Choose and form the capacitor that sits across the battery plug of a racing drone. The supply is 16.8 V with a full pack. When the motor controllers cut off 48 A, the capacitor has to carry that current for about 10 µs, with a rise of less than 5 V.

Datum is the middle of the plug's back face. Two solder cups, 2 mm thick and 3 mm long, stick out backwards, 2.5 mm to each side. Seen from behind the plug, the left cup is plus and the right one minus. A lead 2.3 mm thick runs straight back from each. Everything must lie within 15 mm behind the plug and 8 mm above the cups' axes, and a 12 mm shrink tube has to slide over it. It gets shaken hard. Quantity: 4,000 a year.

The rise is I·t/C + I·R, where R is the capacitor's internal resistance. With 220 µF and 30 mΩ it is 48 × 10 µs/220 µF + 48 × 0.03 = 2.2 + 1.4 = 3.6 V, so the peak is about 20.4 V, and a 25 V rating leaves room. I buy a polymer electrolytic in an aluminium can, 6.3 mm in diameter and 8 mm long, because this kind has low internal resistance; the order says 30 mΩ at most. The real spikes are still to be measured.

The can lies lengthwise in the groove between the two leads, with its axis 3.6 mm above theirs. Its top is then 6.75 mm up, and it is carried along its length instead of standing on its legs. It starts 5 mm behind the plug, which leaves 2 mm behind the cups for the soldering iron.

The legs leave the can 2.5 mm apart. They are splayed to the cups' 5 mm spacing and bent down onto the top of each cup, so no extra wire is needed. The can fits either way round, but reversed across the pack it can short and burst. The leg beside its minus mark goes to the right-hand cup, and this is checked before the tube is shrunk.

The part in FreeCAD (millimetres):

```python
"""Capacitor. In the plug's coordinates: its two legs are splayed down onto the solder cups."""

import FreeCAD as App
import Part
from FreeCAD import Vector

XT30_PINS = 5
CUP_L = 3
CUP_D = 2
CAN_D, CAN_L, CAN_GAP, CAN_Z, CAN_PITCH, LEG_D = 6.3, 8, 5, 3.6, 2.5, 0.6  # the capacitor lies on the leads, behind the cups

can = Part.makeCylinder(CAN_D / 2, CAN_L, Vector(0, -CAN_GAP, CAN_Z), Vector(0, -1, 0))
can = can.makeFillet(0.5, [e for e in can.Edges if isinstance(e.Curve, Part.Circle)])
for side in 1, -1:
    root = Vector(side * CAN_PITCH / 2, -CAN_GAP, CAN_Z)
    cup = Vector(side * XT30_PINS / 2, -CUP_L / 2, CUP_D / 2)
    leg = Part.BSplineCurve()
    leg.interpolate(Points=[root, cup], InitialTangent=Vector(0, 1, 0), FinalTangent=Vector(0, 0, -1))
    profile = Part.Wire(Part.makeCircle(LEG_D / 2, root, Vector(0, 1, 0)))
    can = can.fuse(Part.Wire(leg.toShape()).makePipeShell([profile], True, False))

result = can
Part.show(result)
```
